- Shuts the electronics tray of a toy quadcopter from below and houses its battery.
- Datum: the middle of the tray's flat lower rim; nose forward. The rim is 29 mm wide and 49.6 mm long.
- Bosses of 3.2 mm with blind holes of 1.1 mm, 3.9 mm deep, stand 15.1 mm to each side, 18 mm ahead and 18 mm behind.
- Cell: 20 mm wide, 32 mm long with its head, 7 mm thick, 8.9 g. Its plug, 6.1 × 14 mm and 3.4 mm high, lies on top of it, inside the tray.
- Door below: 24 mm wide. It swings on a 1.2 × 26 mm pin (knurled at its left end, to bite into the plastic), 14.9 mm ahead and 9 mm down, and its outer face is 10.7 mm down. Its 10 mm wide latch hooks over an edge 25.3 mm behind, 9.5 mm down, and its tab reaches 11.8 mm down.
- A 3.2 mm switch button comes through 5.4 mm left and 19.6 mm ahead.
- It may scrape over a door sill in a rough landing. The floor is 26.5 mm below the datum.
- Opened only for repairs; 100,000 a year.

Two jobs in one piece save a part and its screws: a plate that shuts the tray, and a bay that hangs under it. I injection mould it in polypropylene, which is light and tough, with walls of 0.75 mm.

Ears on the plate take four 1.4 mm tapping screws, enough for something opened only for repairs. A window 12.6 mm wide lets the plug up into the tray, while the cell's sides bear on bars of the plate beside it.

Stops and ribs round the cell leave a room of 21 × 33 mm. All have lead-ins, so the cell finds its place by itself.

The hinge pads are bored 1.18 mm to grip the pin; two slides in the tool form these holes. The latch's ledge is thickened to 1.2 mm. On each side of the latch a guard rib reaches 12.1 mm below the datum, 0.3 mm beyond the tab, so that a scrape is less likely to open the door.

The button's hole is 3.8 mm, 0.3 mm clear all round.

The model, in build123d:

```python
"""Belly cover. The origin is on the floor, 26.5 mm below the brief's datum; the nose points to -y, the left side to +x, and z is up."""

import functools
import math
from build123d import *

SIDES = (1, -1)
PIN_PRESS = 0.02
WALL = 1
SHELL = 0.75
FINE_DRAFT = 0.6
RIM_Z = 26.5
TRAY_W = 29
SCREW_CLEAR_D = 1.6
BOSS_D = 3.2
COVER_SCREWS = [(sx * 15.1, sy * 18) for sx in SIDES for sy in SIDES]
BELLY_Z, BELLY_W, BELLY_Y0, BELLY_Y1 = 15.8, 26, -26, 27.5
BAY_W, BAY_L, BAY_Y, BAY_RIBS_Y, LEDGE_Y, LEDGE_T = 21, 33, 3.8, (-5, 13), 25.3, 1.2  # the bay takes a 702030 cell
STOP_Z, STOP_LEAD_IN, RAIL_TOP_Z = 20, (0.5, 1.5), 18.3  # stops and ribs hold the cell at its four sides; the door's rails end on the ribs
WINDOW_X, WINDOW_Y = 6.3, 17.5  # the plug on its pigtail comes out through the window over the cell
PLATE_WINDOWS_Y = [(-11.2, -6.5), (-3.5, 11.5), (21.8, 26)]  # the cell bears on the bars between them
HINGE_Y = -14.9
HINGE_Z = 17.5
HINGE_PIN_D = 1.2
HINGE_PAD_L = 3.2
HINGE_PAD_X = 11.2
DOOR_PLAY = 0.25
LATCH_W = 10
GUARD_Z = 14.4  # a rib on each side of the latch's tab takes a belly landing
SWITCH_AT = (5.4, -19.6)
BUTTON_D = 3.2
BUTTON_PLAY = 0.6


def tan(degrees):
    return math.tan(math.radians(degrees))


def up(x, y, z):
    return Plane((x, y, z), x_dir=(1, 0, 0), z_dir=(0, 0, 1))


def down(x, y, z):
    return Plane((x, y, z), x_dir=(1, 0, 0), z_dir=(0, 0, -1))


def across(y):
    """The x-z plane at y; it faces the nose."""
    return Plane.XZ.offset(-y)


CEILING_Z = RIM_Z - SHELL
BELLY_L, BELLY_MID = BELLY_Y1 - BELLY_Y0, (BELLY_Y0 + BELLY_Y1) / 2
DOOR_TOP_Z = BELLY_Z + SHELL
KNUCKLE_R = HINGE_Z - BELLY_Z
SILL_Y = HINGE_Y - KNUCKLE_R - DOOR_PLAY  # the fixed floor ends here, and stops the open door


def cover_openings():
    """Open upward: the windows over the cell, and the rooms over the front floor and the latch's ledge."""
    with BuildPart() as room:
        with BuildSketch(up(0, (WINDOW_Y + SILL_Y) / 2 - 1, CEILING_Z)):
            RectangleRounded(2 * WINDOW_X, WINDOW_Y - SILL_Y + 2, 1.5)
        for y0, y1 in PLATE_WINDOWS_Y:
            with BuildSketch(up(0, (y0 + y1) / 2, CEILING_Z)):
                RectangleRounded(BELLY_W - 4 * SHELL, y1 - y0, 1)
        extrude(amount=SHELL)
        for y0, y1, z in ((BELLY_Y0 + SHELL, SILL_Y + 0.1, DOOR_TOP_Z), (LEDGE_Y - 0.5, BELLY_Y1 - SHELL, BELLY_Z + LEDGE_T)):
            with BuildSketch(up(0, (y0 + y1) / 2, z)):
                RectangleRounded(BELLY_W - 2 * SHELL, y1 - y0, 0.7)
            extrude(amount=RIM_Z - z, taper=-FINE_DRAFT)
    return room.part


def hinge_hole(d, x0, x1):
    with BuildPart() as hole:
        with BuildSketch(Plane.YZ.offset(x0)):
            with Locations((HINGE_Y, HINGE_Z)):
                Circle(d / 2)
        extrude(amount=x1 - x0)
    return hole.part


@functools.cache
def cell_guides():
    """Those of one side, hanging from the ceiling: a stop at each end of the cell and two ribs beside it, all with lead-ins."""
    (lead_w, lead_h), wall, draft = STOP_LEAD_IN, BELLY_W / 2 - SHELL / 2, 0.08

    def outline(face, back, end_z):
        way = math.copysign(1, back - face)
        return [(face, CEILING_Z), (face + way * draft, end_z + lead_h), (face + way * lead_w, end_z), (back - way * draft, end_z), (back, CEILING_Z)]

    with BuildPart() as guides:
        for s in SIDES:
            with BuildSketch(Plane.YZ.offset(WINDOW_X)):
                Polygon(*outline(BAY_Y + s * BAY_L / 2, BAY_Y + s * (BAY_L / 2 + WALL + 0.1), STOP_Z), align=None)
            extrude(amount=wall - WINDOW_X, dir=(1, 0, 0))
        split(bisect_by=Plane((WINDOW_X, 0, CEILING_Z), z_dir=(1, 0, tan(FINE_DRAFT))))
        for y in BAY_RIBS_Y:
            with BuildPart():
                with BuildSketch(down(wall, y, CEILING_Z)):
                    Rectangle(BELLY_W - BAY_W, SHELL + 2 * draft)
                extrude(amount=CEILING_Z - RAIL_TOP_Z, taper=FINE_DRAFT)
                with BuildSketch(across(y)):
                    Polygon(*outline(BAY_W / 2, wall, RAIL_TOP_Z), align=None)
                extrude(amount=WALL, both=True, mode=Mode.INTERSECT)
    return guides.part


@functools.cache
def make_belly_cover():
    """A plate that shuts the tray, with the battery bay hanging under it."""
    depth = CEILING_Z - BELLY_Z
    flare = 2 * depth * tan(FINE_DRAFT)
    with BuildPart() as cover:
        with BuildSketch(down(0, BELLY_MID, CEILING_Z)):
            RectangleRounded(BELLY_W + flare, BELLY_L + flare, 1.5)
        extrude(amount=depth, taper=FINE_DRAFT)
        with BuildSketch(up(0, (SILL_Y + LEDGE_Y) / 2, BELLY_Z)):
            Rectangle(BELLY_W - 2 * SHELL, LEDGE_Y - SILL_Y)
        extrude(amount=depth, taper=FINE_DRAFT, mode=Mode.SUBTRACT)
        add([cell_guides(), cell_guides().mirror(Plane.YZ)])
        reach = BELLY_W / 2 - SHELL / 2 - HINGE_PAD_X
        with BuildSketch(*[down(s * (HINGE_PAD_X + reach / 2), HINGE_Y + 0.2, CEILING_Z) for s in SIDES]):
            Rectangle(reach + flare, HINGE_PAD_L)
        extrude(amount=depth, taper=FINE_DRAFT)
        with BuildSketch(down(0, (LEDGE_Y + BELLY_Y1) / 2, BELLY_Z)):
            with GridLocations(LATCH_W + 3 * WALL, 0, 2, 1):
                RectangleRounded(WALL, BELLY_Y1 - LEDGE_Y - 0.2, 0.4)
        extrude(amount=BELLY_Z - GUARD_Z)
        with BuildSketch(Plane.XY.offset(CEILING_Z)):
            with Locations((0, BELLY_MID)):
                RectangleRounded(TRAY_W - SHELL, BELLY_L + 0.5, 2)
            with Locations(*COVER_SCREWS):
                Circle(BOSS_D / 2 + 0.3)
                Circle(SCREW_CLEAR_D / 2, mode=Mode.SUBTRACT)
        extrude(amount=SHELL)
        add(cover_openings(), mode=Mode.SUBTRACT)
        with BuildSketch(up(*SWITCH_AT, BELLY_Z)):
            Circle((BUTTON_D + BUTTON_PLAY) / 2)
        extrude(amount=SHELL, mode=Mode.SUBTRACT)
        add(hinge_hole(HINGE_PIN_D - PIN_PRESS, -BELLY_W, BELLY_W), mode=Mode.SUBTRACT)
    return cover.part


result = make_belly_cover()
```
